Each arm holds one suction pad over a 60 °C conical moulding and carries its vacuum to a hub; from the middle of the root face, x runs outward and z up. The pad's 18 mm neck bears at x 183.7, z −67.7 mm, facing down and inward 41° from plumb, on a bonded stem with a 13 x 9 mm oval shank, 10 mm long, its length along y; the hub offers a 49 x 32 mm flat with M4 inserts at y ±20, z ±10 mm, for screws in 6 mm sleeves 7 mm long, two 7.2 mm square pockets on their corners at y ±16 mm, 2.5 mm deep, and a 6 mm port at z 3 mm with its own O-ring. The pad can pull down with 30 N, a 100 N downward knock can hit the outer end, reach is limited to 258 mm, and 25 are needed a year.

The pad faces inward, so the arm must pass over it and turn back through 131°, with air inside all the way. Printing in ABS does this without tooling. The arm lies on its side in the printer, so the strands follow the bend and carry the bending stress.

The beam is 28 x 18 mm, deepening to 28 mm at the root, with a level gusset each side. Pockets with crossed ribs lighten the underside. The 6 mm channel runs 3 mm above the middle line, clear of the pockets, and has a pointed roof that prints without support.

The 7 mm root plate matches the sleeves. Two 7 mm square spigots, 2 mm high, locate the arm and take the shear. At the tip a 17 mm boss holds the stem in an oval pocket with 0.15 mm a side for epoxy. Root and boss are milled from one datum, so all pads sit at nearly one height.

The model, in CadQuery:

```python
"""Arm."""

import math
import cadquery as cq

SLOPE = 41  # of the cone, and of each pad's axis from plumb
BEAM_W, BEAM_H, BEAM_EDGE = 28, 18, 1.2
BEAM_L = 195.5  # root face to the centre of the elbow
ELBOW_R = 19  # of the beam's middle line
HOOK_L = 41
ROOT_W, ROOT_T, ROOT_CORNER = 49, 7, 4.5  # the plate is as high as the hub
ROOT_SCREWS = (40, 20)
ROOT_BLEND = 1.8
FLARE_L, FLARE_H, FLARE_EDGE = 45, 28, 2.5  # the beam deepens toward the root
GUSSET_T, GUSSET_BLEND = 2.5, 3
BOSS_D, BOSS_L, BOSS_PROUD = 17, 19, 3.5  # round boss at the tip: behind and beyond the tip face
BOSS_BLEND, BOSS_TIP_BLEND = 5, 2  # into the hook's outer face, and into its tip face
BOSS_RISE = 4  # boss and pad lie this far outside the hook's middle line
LATTICE_WALL, LATTICE_RIB, LATTICE_DEPTH, LATTICE_CORNER = 2.5, 2, 4, 0.6
LATTICE_CELLS = 4  # under the beam
CHANNEL_D = 6  # all printed channels are lined with thin epoxy to make them airtight
CHANNEL_RISE = 3  # over the beam's middle line
PILOT_AF, PILOT_H, PILOT_CORNER, PILOT_SPACING = 7, 2, 1.5, 32  # two square spigots on their corners, which print without support
LEAD_IN = 0.5
BOND_LINE = 0.15  # of toughened epoxy, in the milled pocket of the stem
HUB_H = 32
STEM_OVAL = (13, 9)  # its length lies across the hook; to turn on it, the rubber would have to stretch 2 mm a side
STEM_SHANK_L = 10
ROOT_SLEEVE_D = 6
SLEEVE_PLAY = 0.1
ROOT_LEAD_IN = 0.3  # of the holes for root sleeves and inserts
SIN, COS = (f(math.radians(SLOPE)) for f in (math.sin, math.cos))
ELBOW_CENTRE = cq.Vector(BEAM_L, 0, -ELBOW_R)
HOOK_WAY, HOOK_OUT = cq.Vector(-SIN, 0, -COS), cq.Vector(COS, 0, -SIN)
TIP = cq.Plane(ELBOW_CENTRE + HOOK_OUT * ELBOW_R + HOOK_WAY * HOOK_L, HOOK_WAY, HOOK_OUT)
PAD_SEAT = cq.Plane(TIP.toWorldCoords((BOSS_PROUD, 0, BOSS_RISE)), HOOK_OUT, HOOK_WAY)
STEM_POCKET = tuple(size + 2 * BOND_LINE for size in STEM_OVAL)


def rounded(width, height, radius):
    """Rectangle with rounded corners."""
    return cq.Sketch().rect(width, height).vertices().fillet(radius)


def run(start, rise):
    """Path from x = start along the beam, round the elbow and down to the tip, at this rise over the middle line."""
    bend = ELBOW_CENTRE + HOOK_OUT * (ELBOW_R + rise)
    end = TIP.toWorldCoords((0, 0, rise))
    return (
        cq.Workplane("XZ")
        .moveTo(start, rise)
        .lineTo(BEAM_L, rise)
        .tangentArcPoint((bend.x, bend.z), relative=False)
        .lineTo(end.x, end.z)
    )


def teardrop(plane):
    """Section of the vacuum channels: its point, along +y, lets the printer close the roof without support."""
    r = CHANNEL_D / 2
    side = r * math.sqrt(0.5)
    return (
        cq.Workplane(plane)
        .moveTo(-side, side)
        .threePointArc((0, -r), (side, side))
        .lineTo(0, 2 * side)
        .close()
    )


def lattice(length):
    """The four pockets that two crossed ribs leave in one cell of the arm's underside."""
    width = BEAM_W - 2 * LATTICE_WALL
    angle = math.degrees(math.atan2(width, length))
    return (
        cq.Sketch()
        .rect(length, width)
        .rect(2 * length, LATTICE_RIB, angle=angle, mode="s")
        .rect(2 * length, LATTICE_RIB, angle=-angle, mode="s")
        .vertices()
        .fillet(LATTICE_CORNER)
    )


def pad_boss():
    """The boss, with a rounded back, on a piece of the hook's outer face into which it blends. z = 0 is the face that the pad bears on."""
    r, blend = BOSS_D / 2, BOSS_TIP_BLEND
    outer = BEAM_H / 2 - BOSS_RISE  # the hook's outer face
    depth = BEAM_H - BEAM_EDGE
    block = (
        cq.Workplane("XY", origin=(outer - depth / 2, 0, -BOSS_PROUD))
        .rect(depth, BEAM_W - 2 * BEAM_EDGE)
        .extrude(-BOSS_L - BOSS_BLEND)
    )
    boss = (
        cq.Workplane("XY", origin=(0, 0, -BOSS_L - BOSS_PROUD))
        .cylinder(BOSS_L + BOSS_PROUD, r, centered=(True, True, False))
        .faces("<Z").edges().fillet(BOSS_D / 4)
        .faces(">Z").edges().chamfer(LEAD_IN)
        .union(block)
        .edges(cq.selectors.BoxSelector(
            (outer - 0.1, -r, -BOSS_L - BOSS_PROUD - 1),
            (outer + 0.1, r, -BOSS_PROUD - 1),
        ))
        .fillet(BOSS_BLEND)
    )
    tip_face = boss.faces("|Z").filter(lambda f: abs(f.Center().z + BOSS_PROUD) < 0.1).val()
    over_tip = cq.Solid.extrudeLinear(tip_face, cq.Vector(0, 0, BOSS_PROUD))
    mid = blend * (1 - math.sqrt(0.5))
    collar = (
        cq.Workplane("XZ")
        .moveTo(r, -BOSS_PROUD)
        .lineTo(r + blend, -BOSS_PROUD)
        .threePointArc((r + mid, mid - BOSS_PROUD), (r, blend - BOSS_PROUD))
        .close()
        .revolve(360, (0, 0, 0), (0, 1, 0))
        .intersect(cq.Workplane(obj=over_tip))
    )
    return boss.union(collar)


flare_end = ROOT_T + FLARE_L
middle = run(flare_end, 0)
airway = run(0, CHANNEL_RISE)

gussets = (
    cq.Workplane("YZ", origin=(ROOT_T, 0, 0))
    .rect(ROOT_W + 2, GUSSET_T)
    .extrude(FLARE_L)
    .union(
        cq.Workplane("YZ", origin=(ROOT_T, 0, 0))
        .rect(BEAM_W, GUSSET_T + 2 * GUSSET_BLEND + 2)
        .extrude(FLARE_L)
    )
    .edges(cq.selectors.BoxSelector(
        (ROOT_T - 1, -BEAM_W / 2 - 0.5, -GUSSET_T),
        (flare_end + 1, BEAM_W / 2 + 0.5, GUSSET_T),
        boundingbox=True,
    ))
    .fillet(GUSSET_BLEND)
    .intersect(
        cq.Workplane("XY")
        .polyline([(ROOT_T, -ROOT_W / 2), (flare_end, -BEAM_W / 2), (flare_end, BEAM_W / 2), (ROOT_T, ROOT_W / 2)])
        .close()
        .extrude(BEAM_H, both=True)
    )
)

# beam, elbow and hook
arm = (
    cq.Workplane("YZ", origin=(flare_end, 0, 0))
    .placeSketch(rounded(BEAM_W, BEAM_H, BEAM_EDGE))
    .sweep(middle)
)
# flare and root plate
flare = (
    cq.Workplane("YZ", origin=(ROOT_T, 0, 0))
    .placeSketch(
        rounded(BEAM_W, FLARE_H, FLARE_EDGE),
        rounded(BEAM_W, BEAM_H, BEAM_EDGE).moved(cq.Location((0, 0, FLARE_L))),
    )
    .loft(ruled=True)
)
plate = cq.Workplane("YZ").placeSketch(rounded(ROOT_W, HUB_H, ROOT_CORNER)).extrude(ROOT_T)
arm = (
    arm.union(flare)
    .union(plate)
    .edges(cq.selectors.BoxSelector(
        (ROOT_T - 0.5, -BEAM_W / 2 - 0.5, -FLARE_H / 2 - 0.5),
        (ROOT_T + 0.5, BEAM_W / 2 + 0.5, FLARE_H / 2 + 0.5),
        boundingbox=True,
    ))
    .fillet(ROOT_BLEND)
    .union(gussets)
)
# longer blends from the beam's top and bottom into the plate
toe = (ROOT_T + 2 * ROOT_BLEND, FLARE_H / 2 - ROOT_BLEND * (FLARE_H - BEAM_H) / FLARE_L)
heel = (ROOT_T, FLARE_H / 2 + ROOT_BLEND)
long_blend = (
    cq.Workplane("XZ")
    .moveTo(*toe)
    .radiusArc(heel, 3 * ROOT_BLEND)
    .lineTo(ROOT_T, BEAM_H / 2)
    .lineTo(toe[0], BEAM_H / 2)
    .close()
    .extrude(BEAM_W / 2 - FLARE_EDGE - 0.2, both=True)
)
arm = arm.union(long_blend).union(long_blend.mirror("XY"))
# boss for the pad
arm = arm.union(cq.Workplane(obj=pad_boss().val().moved(cq.Location(PAD_SEAT))))
# lattice under the beam and the hook, and a plain pocket inside the elbow
first = ROOT_T + 2 * ROOT_BLEND + LATTICE_WALL
pitch = (BEAM_L - first) / LATTICE_CELLS
for k in range(LATTICE_CELLS):
    arm = arm.cut(
        cq.Workplane("XY", origin=(first + pitch * (k + 0.5) - LATTICE_RIB / 2, 0, LATTICE_DEPTH - BEAM_H / 2))
        .placeSketch(lattice(pitch - LATTICE_RIB))
        .extrude(-FLARE_H)
    )
hook_cell = TIP.toWorldCoords((-(HOOK_L + LATTICE_WALL - LATTICE_RIB) / 2, 0, LATTICE_DEPTH - BEAM_H / 2))
arm = arm.cut(
    cq.Workplane(cq.Plane(hook_cell, HOOK_WAY, HOOK_OUT))
    .placeSketch(lattice(HOOK_L - LATTICE_WALL - LATTICE_RIB))
    .extrude(-LATTICE_DEPTH)
)
arm = arm.cut(
    cq.Workplane("YZ", origin=(BEAM_L, 0, 0))
    .moveTo(0, (LATTICE_DEPTH - BEAM_H - 1) / 2)
    .rect(BEAM_W - 2 * LATTICE_WALL, LATTICE_DEPTH + 1)
    .revolve(90 + SLOPE, (0, -ELBOW_R, 0), (1, -ELBOW_R, 0))
)
# pilots, which locate the arm and take the shear
pilots = (
    cq.Workplane("YZ")
    .pushPoints([(-PILOT_SPACING / 2, 0), (PILOT_SPACING / 2, 0)])
    .polygon(4, PILOT_AF * math.sqrt(2))
    .extrude(-PILOT_H)
    .edges("|X").fillet(PILOT_CORNER)
    .faces("<X").edges().chamfer(LEAD_IN)
)
arm = arm.union(pilots)
# holes for the sleeves
r = (ROOT_SLEEVE_D + SLEEVE_PLAY) / 2
arm = (
    arm.copyWorkplane(cq.Workplane("ZY"))
    .rarray(ROOT_SCREWS[1], ROOT_SCREWS[0], 2, 2)
    .cskHole(2 * r, 2 * (r + ROOT_LEAD_IN), 90, depth=ROOT_T)
)
# vacuum channel, pointed toward +y, which is up in the printer
arm = arm.cut(teardrop(cq.Plane((0, 0, CHANNEL_RISE), (0, 0, -1), (1, 0, 0))).sweep(airway))
# oval pocket, which clocks the stem and stops it on its floor
arm = (
    arm.cut(cq.Workplane(PAD_SEAT).slot2D(*STEM_POCKET, 90).extrude(-STEM_SHANK_L))
    .faces(cq.selectors.NearestToPointSelector(PAD_SEAT.origin.toTuple()))
    .wires(cq.selectors.LengthNthSelector(0))
    .edges()
    .chamfer(LEAD_IN)
)

result = arm
```
